This part closes the gear case of a robot's right wheel arm and holds the outer ends of its pins. Datum is the wheel axis on the case's rim, x forward, y up, z outward.

The case's outline is drawn taut round three circles: radius 19.2 at (0, 0), 4.8 at (56, −13) and 14.6 at (47, 15). Its 2.2 mm screws are at (43, −14.3), (24, 21) and (−20.4, 0). Two 2 mm gear pins, at (20.3, 0) and (38.5, 3.9), stand 1.7 mm above the rim and push sideways with up to 20 N in a jam. The arm swings on a 4 mm steel pin at (56, −13), which loads this end with about 15 N. There the wall of the wheel well is at z = 4.4.

Gears turn right under the rim, so nothing may reach inward. Expect grease inside and grit outside. Quantity: 200,000 a year.

The lid is a bearing plate as much as a cover, so I mould it in tough PC-ABS. A 1.8 mm plate follows the case's outline, and its inner face stays flat for the gears.

The pins need more depth than a plain plate gives. Each gets a blind seat 1.9 mm deep under a small outer boss with a 1.2 mm floor, which keeps grit out and leaves 0.2 mm beyond the pin's end. At 20 N the seat carries 20 / (2 × 1.7) = 6 MPa. The bore is only 0.03 mm over the pin, to hold the gear centres.

At the swing pin the boss grows to 3.9 mm, which spreads 15 N to about 1 MPa and stops 0.5 mm short of the well's wall. Its bore has 0.2 mm of play so that the arm swings freely. Three 2.4 mm holes take the screws, on pads 5.6 mm wide. All of it releases in a two-plate mould.

The part in build123d (millimetres):

```python
"""Right gear lid."""

import math
from build123d import *

DRAFT, DEEP_DRAFT, DEEP = 1.0, 0.6, 20  # degrees; faces deeper than DEEP take the smaller draft
WALL = 2.5
THIN_WALL = 1.8
ST22 = {"d": 2.2, "head": (4.2, 1.8), "pilot": 1.7, "clear": 2.4, "boss": 4.8}
SLIP = 0.03
PLAY = 0.2
PINION_TEETH = 12
GEAR_PIN_D = 2
WHEEL_STAGES = [(0.5, PINION_TEETH, 44), (0.6, PINION_TEETH, 50), (0.7, PINION_TEETH, 46)]  # module, pinion, wheel: 58.6 to 1
CASE_H = 12.3
CASE_X = 120.3
PIVOT = (56, -13)
WHEEL_MOTOR = (47, 15)
CASE_SCREWS = [(43, -14.3), (24, 21), (-20.4, 0)]
PIVOT_D = 4
COAMING_X = (97.3, 139.2)
ADD, CUT = Mode.ADD, Mode.SUBTRACT


def polar(radius, angle, centre=(0, 0)):
    return centre[0] + radius * math.cos(math.radians(angle)), centre[1] + radius * math.sin(math.radians(angle))


def draft_of(depth):
    return DEEP_DRAFT if abs(depth) > DEEP else DRAFT


def lean(depth):
    return abs(depth) * math.tan(math.radians(draft_of(depth)))


def rise(z0, z1, mode=ADD, outline=None, at=Plane.XY, taper=1):
    """Extrudes the sketch from z0 to z1 with draft: taper 1 narrows toward z1, -1 widens, 0 keeps it straight."""
    way = (0, 0, math.copysign(1, z1 - z0))
    solids = extrude(outline, amount=abs(z1 - z0), dir=way, mode=Mode.PRIVATE).solids()
    if taper:
        sides = lambda solid: [face for face in solid.faces() if abs(face.normal_at().Z) < 0.5]
        solids = [solid.draft(sides(solid), Plane((0, 0, 0), z_dir=way), taper * draft_of(z1 - z0)) for solid in solids]
    add([at.location * Pos(0, 0, z0) * solid for solid in solids], mode=mode)


def post(points, z0, z1, d, mode=ADD, at=Plane.XY):
    """Round posts or pockets with draft, from their root at z0 to the diameter d at z1."""
    root = Plane((0, 0, z0), z_dir=(0, 0, z1 - z0))
    cone = Solid.make_cone(d / 2 + lean(z1 - z0), d / 2, abs(z1 - z0), root)
    add([at.location * Pos(x, y) * cone for x, y in points], mode=mode)


def rod(points, z0, z1, d, mode=ADD, at=Plane.XY):
    cylinder = Solid.make_cylinder(d / 2, abs(z1 - z0), Plane.XY.offset(min(z0, z1)))
    add([at.location * Pos(x, y) * cylinder for x, y in points], mode=mode)


def bore(points, z0, z1, d, at=Plane.XY, lead=0.3, end_d=None):
    """Holes from z0 to z1, with a lead-in at their mouth z0."""
    depth, r = abs(z1 - z0), d / 2
    section = Face(Wire.make_polygon([(0, 0, 0), (r + lead, 0, 0), (r, 0, lead), ((end_d or d) / 2, 0, depth), (0, 0, depth)]))
    pin = Plane((0, 0, z0), z_dir=(0, 0, z1 - z0)).location * Solid.revolve(section, 360, Axis.Z)
    add([at.location * Pos(x, y) * pin for x, y in points], mode=CUT)


def wrap(circles, grow=0):
    """The outline drawn taut round circles (x, y, r), listed anticlockwise."""
    normals = [math.degrees(math.atan2(b[1] - a[1], b[0] - a[0]) - math.acos((a[2] - b[2]) / math.dist(a[:2], b[:2]))) for a, b in zip(circles, circles[1:] + circles[:1])]
    with BuildSketch() as outline:
        with BuildLine():
            for k, here in enumerate(circles):
                ahead, first, last = circles[(k + 1) % len(circles)], normals[k - 1], normals[k]
                ThreePointArc(*(polar(here[2] + grow, first + (last - first) % 360 * part, here) for part in (0, 0.5, 1)))
                Line(polar(here[2] + grow, last, here), polar(ahead[2] + grow, last, ahead))
        make_face()
    return outline.sketch


def centres(stage):
    return stage[0] * (stage[1] + stage[2]) / 2


def between(a, b, from_a, from_b):
    """The point at those distances from a and b, right of the line from a to b."""
    far = math.dist(a, b)
    turn = math.acos((from_a**2 + far**2 - from_b**2) / (2 * from_a * far))
    return polar(from_a, math.degrees(math.atan2(b[1] - a[1], b[0] - a[0]) - turn), a)


SECOND_AXIS = (centres(WHEEL_STAGES[2]), 0)
WHEEL_AXES = [(0, 0), SECOND_AXIS, between(SECOND_AXIS, WHEEL_MOTOR, centres(WHEEL_STAGES[1]), centres(WHEEL_STAGES[0])), WHEEL_MOTOR]
WHEEL_CASE = [(0, 0, 19.2), (*PIVOT, 4.8), (*WHEEL_MOTOR, 14.6)]


def gear_lid(circles, screws, thick):
    rise(0, thick, outline=wrap(circles))
    post(screws, 0, thick, ST22["boss"] + 0.8)
    rod(screws, -1, 5, ST22["clear"], CUT)


def pin_seats(axes, z0, z1):
    """Blind seats of gear pins, from their mouth z0 to their floor z1."""
    post(axes, z0, z1 + math.copysign(1.2, z1 - z0), 4.6)
    bore(axes, z0, z1, GEAR_PIN_D + SLIP, lead=0.15)


with BuildPart() as lid:
    gear_lid(WHEEL_CASE, CASE_SCREWS, THIN_WALL)
    post([PIVOT], 1, COAMING_X[1] - WALL - 0.2 - CASE_X - CASE_H, 8.8)
    bore([PIVOT], 0, 6, PIVOT_D + PLAY)
    pin_seats(WHEEL_AXES[1:3], 0, THIN_WALL + 0.1)

result = lid.part
```
